Six wires run over a circuit board and then down a turning tube, which twists them by up to 178° each way. Something must hold them just before the tube, so that the twist never reaches their plug.

- Wires: 1.75 mm each, in two staggered rows, 7.2 wide and 3.3 high together. Their insulation must not be cut.
- Height: 5.0 mm between the board and a flat plate that is screwed down last.
- Place, from the tube's axis: wires run along y at x = 0; free room is y 7.3 to 11 and x −10 to 8.
- It is set over wires that are already plugged in.
- 3,000 a year, for a warm, dry space.

Since the wires are already in place, the grip has to straddle them: a small bridge, open toward the board. The plate that comes last can do the clamping, so no screw or tie is needed, only glue under the legs.

EPDM rubber grips insulation without cutting it and stands the warmth. The shape is flat, so it is laser-cut from 3 mm sheet with no mould.

The notch is 7.4 wide and 3.4 deep, just over the bundle's 7.2 × 3.3. Its corners have a 0.5 mm radius. Two legs of 2 mm stand beside it, for 11.4 mm overall. Free height is 5.6 mm, so the plate presses it down by 0.6. Above the wires the roof is 2.2 thick and has only 5.0 − 3.3 = 1.7 mm left. That squeeze of about a fifth holds them.

CAD program (OpenSCAD, mm):

```openscad
// Main harness grip.

$fn = 96;

notch = [7.4, 3.4];  // in a grip: width and height
PLATE_PILLAR = 5;
// a harness grip's thickness, its legs, and how far the end plate presses it down
GRIP = 3;
GRIP_LEG = 2;
GRIP_SQUEEZE = 0.6;
notch_r = 0.5;
eps = 0.01;

// It stands over the harness, between plug and twisting length. Drawn free: the end plate presses its notch down on the wires.
// Here x runs across the wires, y up from the board and z along the wires, away from the tube; z = 0 lies 7.6 from the tube's axis.
module harness_grip() {
    width = notch[0] + 2 * GRIP_LEG;
    linear_extrude(GRIP)
        difference() {
            translate([-width / 2, 0])
                square([width, PLATE_PILLAR + GRIP_SQUEEZE]);
            offset(r = notch_r)
                square([notch[0] - 2 * notch_r, 2 * (notch[1] - notch_r)], center = true);
        }
}

harness_grip();
```
